- 200,000 a year, for the face of a small tilting camera.
- The part surrounds the lens, centres a protective window over it and takes a trim ring on top of the window.
- Datum: the head's flat face, on the lens axis; heights outward in mm.
- Head: flat over a diameter of 19.2. A spigot, outside diameter 9.4 and 0.8 high, surrounds the lens. The lens is 7 across and its tip stands at 0.9.
- Window: flange diameter 14.9, 1 thick; nothing of it may touch the lens.
- Trim ring: outside diameter 15, inside 13, 1.1 high; it lies on the window's flange.
- It tilts with the head through 90 degrees and sees only light touches.

Everything here is round and stacked on one axis, so the bezel is a stepped ring. It is moulded in ABS, parted at its back.

The 9.6 mm bore drops over the 9.4 mm spigot, with a small lead-in, and centres the part for gluing. A floor 1.1 mm thick carries the window just above the lens tip at 0.9 mm. Above it, a pocket of 15.24 mm takes both window and trim ring with 0.12 mm of room round the ring.

The outside is 18.4 mm across, within the head's flat, which leaves a rim nearly 1.6 mm thick. At 3.1 mm high, the rim ends 0.1 mm below the top of the trim ring. The front edge is bevelled, and the pocket's mouth has a lead-in for the two loose parts.

The part in CadQuery (millimetres):

```python
"""Bezel. Along z, from the head's face."""

import cadquery as cq

BEZEL_R, BEZEL_H, BEZEL_FLOOR = 9.2, 3.1, 1.1
RING_OUT = 7.5
LENS_D = 7

bore = LENS_D / 2 + 1.3

# A profile (r, z) revolved about z
bezel = (
    cq.Workplane("XZ")
    .polyline([
        (bore + 0.3, 0),
        (BEZEL_R, 0),
        (BEZEL_R - 0.1, BEZEL_H - 0.4),
        (BEZEL_R - 0.5, BEZEL_H),
        (RING_OUT + 0.4, BEZEL_H),
        (RING_OUT + 0.12, BEZEL_H - 0.3),
        (RING_OUT + 0.12, BEZEL_FLOOR),
        (bore, BEZEL_FLOOR),
        (bore, 0.3),
    ])
    .close()
    .revolve(360, (0, 0, 0), (0, 1, 0))
)

result = bezel
```
